A mast on our sprayer cart is steadied by two sloping tubes. Please design the bracket that ties the lower end of one tube to a steel upright.

The upright is a tube 30 wide with a 2 wall. Its corners are rounded to 4, so its back face is flat over 22. The tube's end is pressed to a flat 3 thick and 27 wide, with a hole for an M8 bolt. That flat lies in a plane that climbs away from the upright at 38°, and within this plane the tube leans 13° towards the cart's centre. The bolt stands 32 behind the upright's face, 2 from its middle towards the cart's centre, and 449 above the floor; the upright's top is cut at a slope, and its back face ends at 441.

A 200 N snag on the mast puts 445 N into the tube, as push or pull. Hands pass close by, and the place is wet. We build 300 a year.

One bent strip does it: a leg flat on the upright for welding, and a leg in the tube's own plane, so that the bolt clamps flat on flat. The bend is 52°. The strip is wider than the upright's flat: its outer edge lies where the corner starts to round, and its inner edge is flush with the upright's side, with a gap of 4 behind it. Both edges are welded up to the bend, and the weld on the inner one fills that groove.

The strip is S235, 3 thick and 26 wide. Beside the 9 mm hole 17 of width remains, so 445 N gives 9 MPa. The tube's flat lies 3 off the strip's middle, which adds about 52 MPa of bending. That is well inside the steel's yield.

The sloping leg is 52 long with its hole 39 from the bend, which puts the bolt where it is wanted and leaves 13 to the end. The upright leg is 26. The sloping leg's free corners are rounded to 6, and the piece is tumbled after laser and brake, because hands reach it. It is then powder coated with the frame.

The part in CadQuery (millimetres):

```python
"""Brace lug. Origin at the bend, with the sloping leg along y."""

import math
import cadquery as cq


def sin(degrees):
    return math.sin(math.radians(degrees))


def cos(degrees):
    return math.cos(math.radians(degrees))


SHEET = 3
CLEAR = {3: 3.4, 4: 4.5, 5: 5.5, 6: 6.6, 8: 9, 10: 11, 12: 13}  # ISO 273 clearance holes
BRACE_SLOPE = 38
LUG_W = 26
LUG_LEG = 26
LUG_L = 52
LUG_HOLE = 39

half = SHEET / 2
leg = (-LUG_LEG * sin(BRACE_SLOPE), -LUG_LEG * cos(BRACE_SLOPE))
across = (half * cos(BRACE_SLOPE), -half * sin(BRACE_SLOPE))
mitre = half * math.tan(math.radians((90 - BRACE_SLOPE) / 2))

lug = (
    cq.Workplane("YZ")
    .polyline(
        [
            (leg[0] - across[0], leg[1] - across[1]),
            (-mitre, half),
            (LUG_L, half),
            (LUG_L, -half),
            (mitre, -half),
            (leg[0] + across[0], leg[1] + across[1]),
        ]
    )
    .close()
    .extrude(LUG_W / 2, both=True)
)

# the bend, inside and outside
lug = lug.edges("|X").edges(cq.selectors.NearestToPointSelector((0, mitre, -half))).fillet(SHEET)
lug = lug.edges("|X").edges(cq.selectors.NearestToPointSelector((0, -mitre, half))).fillet(2 * SHEET)

lug = lug.edges("|Z").fillet(6)
lug = lug.faces(">Z").workplane(origin=(0, LUG_HOLE, 0)).hole(CLEAR[8])

result = lug
```
